Sideways position of a floating pump shaft is held by electromagnets. Design the iron core of the upper one, which pulls both ways along two axes at right angles.

- On the shaft: a steel ring, 24.6 mm across and 26 mm long, which must reach past the core at both ends.
- When the pump lies on its side, the shaft rests 0.125 mm off-centre and must be lifted with 20 N.
- Coils: 84 turns round each pole, up to 1.7 A, with current changing fast.
- Holder: an aluminium tube, 62 mm bore, fitted hot. At 120 °C it loosens by 0.07 mm.
- A 3 mm key rod runs through, 27.5 mm from the axis at 157.5 degrees.
- Six sensor wires pass down the outside at 45 degrees, and potting resin must flow past.
- The shaft must never touch the core.
- 1,200 a year.

Fast-changing current would drive eddy currents in solid iron. I stamp the core from 0.2 mm NO20 sheet, bond the stack and grind it. At 120 sheets a core, that is 144,000 a year, enough to pay for a die.

Eight teeth give a pair for each pull. The bore is 25.1 mm, so the gap is 0.25 mm, twice the shaft's possible drop. At lift-off the far gap is 0.375 mm. Two coils give 286 ampere-turns across it twice, or 0.48 T. On teeth 7.5 mm wide and 24 mm high, that is about 30 N.

The height leaves 1 mm of shaft ring over at each end.

Eight notches, 8 mm wide, pass wires and resin. They sit outside the slots and leave 3 mm of iron, where the flux at lift-off reaches 0.48 × 7.5/3 = 1.2 T, below saturation. With the shaft centred, 1.7 A would take it to 1.8 T and saturate it, but holding 20 N there needs only 0.9 A. The 3.1 mm key hole lies behind a tooth. The outside is 62.09 mm, so it still grips when hot.

The model, in build123d:

```python
"""Upper radial core."""

from build123d import *

TIGHT = 0.09  # interference in the aluminium tube, which heat opens by 0.07 at most
COLUMN_BORE = 62
RADIAL = (8, 7.5, 25.1, 44)
UPPER_RADIAL = (*RADIAL, 24)
NOTCH_R, NOTCH_W, NOTCH_STEP = 25, 8, 45  # ways for the leads
KEY_HOLE = 3.1
KEY_AT = (55, 1, 157.5)


def circle_of(bolts, z=0, under=False):
    d, count, start = bolts
    return [Pos(Z=z) * place * Rot(X=180 * under) for place in PolarLocations(d / 2, count, start).local_locations]


def notched_disc(bore, d):
    """Outline of the core with its notches and key hole, before the slots are cut."""
    with BuildSketch() as disc:
        Circle(d / 2)
        Circle(bore / 2, mode=Mode.SUBTRACT)
        with PolarLocations(NOTCH_R + NOTCH_W, 360 // NOTCH_STEP):
            RectangleRounded(2 * NOTCH_W, NOTCH_W, 1, mode=Mode.SUBTRACT)
        with Locations(*circle_of(KEY_AT)):
            Circle(KEY_HOLE / 2, mode=Mode.SUBTRACT)
    return disc.sketch


def slots(teeth, width, bore, d):
    with BuildSketch() as room:
        Circle(d / 2)
        Circle(bore / 2, mode=Mode.SUBTRACT)
        with PolarLocations(d / 2, teeth, 180 / teeth):
            Rectangle(d, width, mode=Mode.SUBTRACT)
    return room.sketch


def core(teeth, width, bore, slot_d, height, stock):
    with BuildPart() as stack:
        extrude(notched_disc(bore - stock, COLUMN_BORE + TIGHT + stock), height)
        extrude(slots(teeth, width, bore - stock, slot_d), height, mode=Mode.SUBTRACT)
    return stack.part


stock = 0

result = core(*UPPER_RADIAL, stock)
```
